An electric oil pump unit, about 24 kg with its oil, stands inside a loading arm's pedestal. Design the support at its front. It is fitted on the bench, slides in with the unit over two flat runners, and is then bolted from outside.

Datum: the centre of the unit's front face. That face has two M10 threads, 41 mm to each side. The pedestal's front wall is 34.5 mm ahead of it, with 9 mm holes 65 mm to each side and 40 mm below the datum. The runners' top is 160 mm below.

The unit's plastic tank starts 50 mm below the datum and reaches 25 mm ahead of the face. A third foot at the back takes nearly half the weight. The unit must stay standing with the wall bolts out, so that one fitter can change it. 60 a year.

The support has to get from the unit's face to the wall without touching the tank, and then down to the runner. A Z does that in one piece of 3 mm 304, laser-cut and folded twice.

Its upper flange lies on the unit's face with two 11 mm holes. The step runs forward 25 mm below the datum, well above the tank. The front flange then lies flat on the wall, 6.5 mm ahead of the tank, and goes down to the runner, 160 mm below the datum.

An arch, 90 mm wide, leaves two legs of 30 mm at the outer edges of the 150 mm width. With the foot at the back they give three points, so the unit stands without its wall bolts.

The front carries about 130 N. On a lever of 31.5 mm that bends the step to 18 MPa. The wall holes are 9 mm. They lie near a bend and are drilled after folding. A bolt from outside would find no thread in a plain hole, so a stainless M8 nut is welded to the back of the flange at each, before the bracket goes on the unit. The nut reaches about 8 mm down from the hole's centre, and the tank starts 10 mm below that centre.

CAD program (build123d, mm):

```python
"""Pack bracket. A Z that is screwed to the manifold, whose face is y = 0, on the bench. Its two legs reach down the pedestal's front wall, and are the pack's front feet."""

from build123d import *

CLEAR = {3: 3.4, 4: 4.5, 5: 5.5, 6: 6.6, 8: 9, 10: 11, 12: 12.5, 16: 16.5}
PEDESTAL = 290
WALL = 2.5
PEDESTAL_IN = PEDESTAL / 2 - WALL
DOOR_SILL = 220
PACK_BOLT_PITCH, PACK_BOLT_Z = 130, 340
PACK_Y, PACK_Z = -48, 380
MANIFOLD = 120
PACK_MOUNT_PITCH = 82
BRACKET_W, BRACKET_T, BRACKET_R, BRACKET_TOP, BRACKET_STEP, BRACKET_FOOT = 150, 3, 5, 16, -25, DOOR_SILL - PACK_Z
BRACKET_DEPTH, BRACKET_ARCH = PEDESTAL_IN + PACK_Y - MANIFOLD / 2, (90, 105)


def corner(sketch, point):
    return sketch.vertices().sort_by_distance((*point[:2], 0))[0]


def folded_section(plane, path, t, r):
    """The section of a sheet that is folded along path with inside radius r; the metal lies on the left."""
    ways = [(Vector(b) - Vector(a)).normalized() for a, b in zip(path, path[1:])]
    lefts = [Vector(-w.Y, w.X) for w in ways]
    far = [tuple(Vector(p) + (a + b) * (t / (1 + a.dot(b))))[:2] for p, a, b in zip(path, lefts[:1] + lefts, lefts + lefts[-1:])]
    with BuildSketch(plane) as section:
        Polygon(*path, *far[::-1], align=None)
        for k in range(1, len(path) - 1):
            outside, inside = (path[k], far[k]) if ways[k - 1].cross(ways[k]).Z > 0 else (far[k], path[k])
            fillet(corner(section, outside), r + t)
            fillet(corner(section, inside), r)
    return section.sketch


path = [(BRACKET_T - BRACKET_DEPTH, BRACKET_FOOT), (BRACKET_T - BRACKET_DEPTH, BRACKET_STEP), (0, BRACKET_STEP), (0, BRACKET_TOP)]
with BuildPart() as bracket:
    extrude(folded_section(Plane.YZ, path, BRACKET_T, BRACKET_R), BRACKET_W / 2, both=True)
    with BuildSketch(Plane.XZ), GridLocations(PACK_MOUNT_PITCH, 0, 2, 1):
        Circle(CLEAR[10] / 2)
    extrude(amount=BRACKET_T, mode=Mode.SUBTRACT)
    with BuildSketch(Plane.XZ.offset(BRACKET_DEPTH)):
        with Locations((0, PACK_BOLT_Z - PACK_Z)), GridLocations(PACK_BOLT_PITCH, 0, 2, 1):
            Circle(CLEAR[8] / 2)  # an M8 nut is welded behind each
        with Locations((0, BRACKET_FOOT)):
            RectangleRounded(BRACKET_ARCH[0], 2 * BRACKET_ARCH[1], 20)
    extrude(amount=-BRACKET_T, mode=Mode.SUBTRACT)

result = bracket.part
```
